- Keeps a bearing in the hollow neck of a robot wrist's first body, which is aluminium.
- All distances are from the neck's flat rear face. The neck is 150 mm in outside diameter.
- The bearing's outer ring, 126 mm outside and 119 mm inside, lies flush with that face. Its inner ring, up to 117 mm across, turns and must stay free.
- Two bevel gears together push the bearing rearward with up to 1.9 kN.
- After this part is in place, a larger bearing with a 150 mm bore is slid over the neck from behind.
- A pinion turns 8 mm behind the face.
- Grease inside, no paint. 300 a year.

What is needed is a flat ring that overlaps the bearing's outer ring and nothing else. I laser-cut it from 3 mm stainless sheet and tumble off the burrs.

The 120 mm bore covers 3 mm of the outer ring and stays 1.5 mm clear of the turning inner ring. The outside is 149 mm, just under the neck, because the larger bearing must still slide over it.

Four holes for M4 screws lie on a 138 mm circle, in the middle of the neck's wall. Each screw's share of the push is 1,900 / 4 = 475 N. It acts 7.5 mm inside the screws, though, and the ring levers on its rim, 5.5 mm outside them, so each screw pulls 475 x 13 / 5.5 = 1,120 N. Bevel gears push on one side; if two screws carry it all, that doubles to 2.2 kN. An M4 of class 8.8 has a proof load of 5.1 kN, of which a low button head allows about 80%, or 4.1 kN, so it holds, in aluminium too with 7 mm of thread. With low button heads the stack rises about 5 mm from the face, so the pinion 8 mm away runs free.

The model, in CadQuery:

```python
"""Sleeve retainer. The neck's rear face lies at z = -108, and rearward is -z."""

import cadquery as cq

CLEAR = {3: 3.4, 4: 4.5, 5: 5.5, 6: 6.6, 8: 9, 10: 11, 12: 13.5, 24: 26}
NECK_END = -108

RETAINER_T = 3

retainer = (
    cq.Workplane("XY", origin=(0, 0, NECK_END - RETAINER_T))
    .circle(74.5)
    .circle(60)
    .extrude(RETAINER_T)
    .faces(">Z")
    .workplane(origin=(0, 0, NECK_END))
    .polarArray(138 / 2, 45, 360, 4)
    .hole(CLEAR[4])
)

result = retainer
```
